- Closes the socket opening at the rear of a laboratory balance and steadies the serial socket while its plug is pushed in and pulled out.
- Datum: middle of the width (x), outer face (y = 0, inward positive), top of the base's flange (z = 0).
- Opening to cover from inside: 93 mm wide, up to z = 32.
- Stands on the flange, held by two M3 screws from above at x = ±65, y = 8.
- Nine-pin D-sub socket at x = -20, z = 18.9: shell opening 19.5 x 11.4 mm, screws 25 mm apart with 3 mm studs. Its shell is grounded through this part.
- Barrel socket at x = 25, z = 19.1; the plug needs 11 mm.
- A motor 25 mm in diameter lies along x, from x = 7 to 58, with its axis at y = 20, z = -9. Its bracket, at x = 6 to 7.5, reaches out to y = 7.5 and up to z = 1. A flag 27 mm in diameter turns on its shaft at x = -15. Don't touch any of them.
- Indoor use, occasional splashes. 3,000 a year.

The panel has to stand up behind the opening and also reach a pair of screws on the flange, so one bent sheet does both. I choose 1 mm stainless 304: it resists splashes bare, and an unpainted surface makes contact with the socket's shell. The painted flange must be masked under the panel's foot, so that the ground reaches the base. It is laser cut and bent once, with a 1 mm inside radius.

The upright is 144 x 36 mm. It overlaps the opening by about 25 mm at each side and 4 mm at the top.

A full-width foot 14 mm deep would run into the motor, which rises 3.5 mm above the flange. The foot is therefore cut back over the middle 118 mm to 6.5 mm from the outer face. This also clears the flag, and the motor's bracket by 1 mm. Two ears remain for the screws, with 3.4 mm holes. These stay more than 4 mm clear of the bend, so bending doesn't distort them.

The socket openings are cut in the flat, in the same laser run.

CAD program (CadQuery, mm):

```python
"""Back panel, in the balance's coordinates: the outer face is at y = 111, inward is -y, and the flange's top is at z = 44."""

import cadquery as cq

WALL = 3
FLANGE = [(-177, 16), (-35, 51.5), (44, 41)]  # y, z under the base's flange
FLANGE_TOP = FLANGE[2][1] + WALL
PCB_T = 1.6
POWER_AT = (0, 91, 55)
POWER_SCREW = (65, 103)
PANEL_Y = 111
PANEL = (144, 36)
PANEL_T, PANEL_RELIEF = 1, (118, 7.5)
SERIAL_X, SERIAL_Z, SERIAL_SCREW, JACK_X = -20, 6.3, 12.5, 25  # DE-9 socket and 5.5 x 2.1 barrel socket
CLEAR = {3: 3.4, 4: 4.5}


def both(x, *rest):
    return [(-x, *rest), (x, *rest)]


def folded(points, thickness):
    """The section of a bent sheet about its middle line; the inside radius is one thickness."""
    (y0, z0), (y1, _), (_, z2) = points
    h = thickness / 2
    bend_y, bend_z = y1 - 1.5 * thickness, z0 + 1.5 * thickness
    return (
        cq.Workplane("YZ")
        .moveTo(y0, z0 - h)
        .lineTo(bend_y, z0 - h)
        .tangentArcPoint((y1 + h, bend_z), relative=False)
        .lineTo(y1 + h, z2)
        .lineTo(y1 - h, z2)
        .lineTo(y1 - h, bend_z)
        .tangentArcPoint((bend_y, z0 + h), relative=False)
        .lineTo(y0, z0 + h)
        .close()
    )


PANEL_LINE = [(POWER_SCREW[1] - 6, FLANGE_TOP + PANEL_T / 2), (PANEL_Y - PANEL_T / 2, FLANGE_TOP + PANEL_T / 2), (PANEL_Y - PANEL_T / 2, FLANGE_TOP + PANEL[1])]


def panel_holes():
    """Cut-outs for a DE-9 socket (IEC 60807-3, screws 25 apart) and a 5.5 x 2.1 barrel plug."""
    serial_z = POWER_AT[2] + PCB_T + SERIAL_Z
    return (
        cq.Sketch()
        .push([(SERIAL_X, serial_z)])
        .rect(19.5, 11.4)
        .reset()
        .vertices()
        .fillet(2)
        .reset()
        .push([(SERIAL_X + x, serial_z) for x in (-SERIAL_SCREW, SERIAL_SCREW)])
        .circle(1.6)
        .reset()
        .push([(JACK_X, POWER_AT[2] + PCB_T + 6.5)])
        .circle(5.5)
        .reset()
    )


relief = cq.Workplane("XY", origin=(0, *PANEL_LINE[0])).box(PANEL_RELIEF[0], 2 * PANEL_RELIEF[1], 4)
screw_holes = (
    cq.Workplane("XY", origin=(0, 0, FLANGE_TOP - 1))
    .pushPoints(both(*POWER_SCREW))
    .circle(CLEAR[3] / 2)
    .extrude(PANEL_T + 2)
)
sockets = cq.Workplane("XZ", origin=(0, PANEL_Y, 0)).placeSketch(panel_holes()).extrude(PANEL_T)

result = (
    folded(PANEL_LINE, PANEL_T)
    .extrude(PANEL[0] / 2, both=True)
    .cut(relief)
    .cut(screw_holes)
    .cut(sockets)
)
```
